- Carries two folding propeller blades on top of a drone's motor at up to 5,500 rpm.
- Datum: shaft axis on the motor's flat top face.
- A round shaft head, 8.96 mm across and 2 mm high, stands up from that face and centres the part.
- The motor has two M3 threads, 9 mm to either side of the axis.
- Blade pivots: steel sleeves of 6.97 mm with M4 screws through them, 15 mm from the axis, on a line square to the M3 threads. The sleeves must seat 2.5 mm deep. Their upper ends are held by a separate plate.
- Blades turn on 14 mm washers that lie on this part.
- Loads: an estimated 860 N outward from each blade, shared with the plate; 37 N thrust; 1 N m torque, in either direction.
- Outdoors, wet. 2,000 a year.

Balance decides this part: shaft bore and both pivot seats must be true to each other. I mill it from 6061 aluminium and cut outline, bore and seats in one set-up. Anodising protects it from rain.

The plan is a 26 mm disc with a 15 mm wide arm to each pivot, joined by 5 mm radii. The arms are just wider than the washers. Height is 9 mm, which leaves 6.5 mm of M4 thread under each sleeve.

Each 7 mm seat takes half a blade's pull: 430 N over 7 x 2.5 mm is 25 MPa, low for this alloy. Around the seat 4 mm of metal remains.

Two M3 screws, 18 mm apart, carry the torque with 1 N m / 18 mm = 56 N each. A central nut could unscrew in one direction of rotation; this pair does not care which way the motor turns. Their heads sink into 4 mm deep counterbores, clear of the blades.

The model, in CadQuery:

```python
"""Propeller hub. Two screws beside the shaft carry the torque, so neither hand of rotation undoes it."""

import cadquery as cq

SIDES = (-1, 1)  # left, right
M3_PASS = 3.4
HUB_D, HUB_H, HUB_W, HUB_BORE, HUB_SCREW, HUB_SINK, BLADE_PIVOT = 26, 9, 15, 9, 9, (6, 4), 15
PIVOT_D = 7
PIVOT_SEAT = 2.5

arms = cq.Workplane("XY").slot2D(2 * BLADE_PIVOT + HUB_W, HUB_W).extrude(HUB_H)

hub = (
    cq.Workplane("XY")
    .circle(HUB_D / 2)
    .extrude(HUB_H)
    .union(arms)
    .edges("|Z")
    .filter(lambda e: abs(e.Center().x) < HUB_D / 2)
    .fillet(5)
)

hub = (
    hub.cut(cq.Workplane("XY").circle(HUB_BORE / 2).extrude(HUB_H))
    .copyWorkplane(cq.Workplane("XY", origin=(0, 0, HUB_H)))
    .pushPoints([(0, s * HUB_SCREW) for s in SIDES])
    .cboreHole(M3_PASS, *HUB_SINK)
    .pushPoints([(s * BLADE_PIVOT, 0) for s in SIDES])
    .cboreHole(4, PIVOT_D, PIVOT_SEAT)
)

result = hub
```
